- A servo turns this piece by 65 degrees to pull two cargo hooks open through two links.
- Datum: servo axis.
- Servo: brass output shaft, 25-tooth spline, 5.9 mm over the teeth, 3.5 mm long; an M3 screw and a 9 mm washer hold the piece on. Peak torque is 2 N m.
- Links: 61.4 mm between eyes. When locked, their far eyes lie 70 mm to either side and 7.5 mm below the datum.
- Locked, each link must be in line with the axis, so that no force on a hook can turn the servo.
- Link screws: 4 mm shoulder, 2 mm long, M3 thread 3.5 mm long.
- A fixed stop ends the travel when locked. Its corner is 8 mm to one side and 2.7 mm above the datum.
- Damp air, many short strokes. 200 a year.

The locked geometry sets the shape. The far eyes are 70.4 mm from the axis and the links 61.4 mm long, so the pins sit at 9 mm radius. Both arms droop by 6.1 degrees to point at their links; a straight bar would miss dead centre.

If a hook jams, 2 N m at 9 mm puts 222 N across one arm. Where the 7 mm wide arm leaves the hub, 222 N x 3.5 mm bends it with about 24 MPa. Near dead centre the link pulls much harder, mostly along the arm. If the jammed hook and its link give by 0.16 mm, the crank stalls 10 degrees from locked, with the link 11.5 degrees out of line with the arm: 222 N / sin 11.5 degrees is about 1.1 kN on the pin. Over the 16 mm2 beside the pin's hole that is about 70 MPa. The link also runs 1 mm off the piece's face, 3 mm from the middle of the arm's thickness: 1.1 kN x 3 mm over 10.7 mm3 adds about 310 MPa of bending. The 380 MPa in all is within the 500 MPa or so at which 7075-T6 yields, but 6061-T6 would bend; a stiffer jam pulls harder still.

The servo's shaft takes the same pull 5 mm out from the back of the piece. At the spline's 5.3 mm root, less the M3 hole, 1.1 kN x 5 mm over 13.1 mm3 is about 430 MPa. Brass yields near 300 MPa, so the shaft would bend: the servo must have an output shaft of hardened steel. The link screw takes the pull sideways too. With the steel shaft in, stall the servo against a blocked hook on the bench, and check arm, screw and shaft for bending before the latch is released for flight.

The arm's bending and the spline's small teeth both need a strong alloy, so I choose 7075-T6, mill the outline and broach the teeth.

The piece is 4 mm thick: enough for the 3.5 mm threads, and 0.5 mm more than the spline, so the washer clamps the crank and not the shaft's end.

The arms end in 3.5 mm radii, and the straight upper edge of one meets the stop exactly at dead centre. Fillets of 3.2 mm blend them into the 11 mm hub.

The part in build123d (millimetres):

```python
"""Latch crank."""

import math
from build123d import *

SERVO_Z = -24.5
CRANK_R = 9
CRANK_T = 4
CRANK_END = 3.5
HOOK_Y = 70
HOOK_Z = -22
HOOK_ARM = 10
DEAD_CENTRE = math.atan2(SERVO_Z - HOOK_Z + HOOK_ARM, HOOK_Y)  # locked, each arm of the crank lies in line with its link
CRANK_PINS = [(s * CRANK_R * math.cos(DEAD_CENTRE), -CRANK_R * math.sin(DEAD_CENTRE)) for s in (-1, 1)]
SPLINE_D = 5.9
SPLINE_ROOT = 5.3
SPLINE_TEETH = 25


def outline(points, radius=0):
    with BuildSketch() as sketch:
        Polygon(*points, align=None)
        if radius:
            fillet(sketch.vertices(), radius)
    face = sketch.sketch.face()
    return face if face.normal_at().Z > 0 else -face


def spline_outline(play=0.0):
    turns = [(math.pi * k / SPLINE_TEETH, ((SPLINE_ROOT if k % 2 else SPLINE_D) + play) / 2) for k in range(2 * SPLINE_TEETH)]
    return [(r * math.cos(a), r * math.sin(a)) for a, r in turns]


def crank_outline():
    with BuildSketch() as sketch:
        Circle(5.5)
        for x, y in CRANK_PINS:
            SlotCenterPoint((x / 2, y / 2), (x, y), 2 * CRANK_END)
        fillet([v for v in sketch.vertices() if abs(math.hypot(v.X, v.Y) - 5.5) < 0.01], 3.2)
    return sketch.sketch.face()


with BuildPart() as crank:
    extrude(crank_outline(), CRANK_T)
    extrude(outline(spline_outline(0.04)), CRANK_T, mode=Mode.SUBTRACT)
    with Locations(*CRANK_PINS):
        Hole(3 / 2)

result = crank.part
```
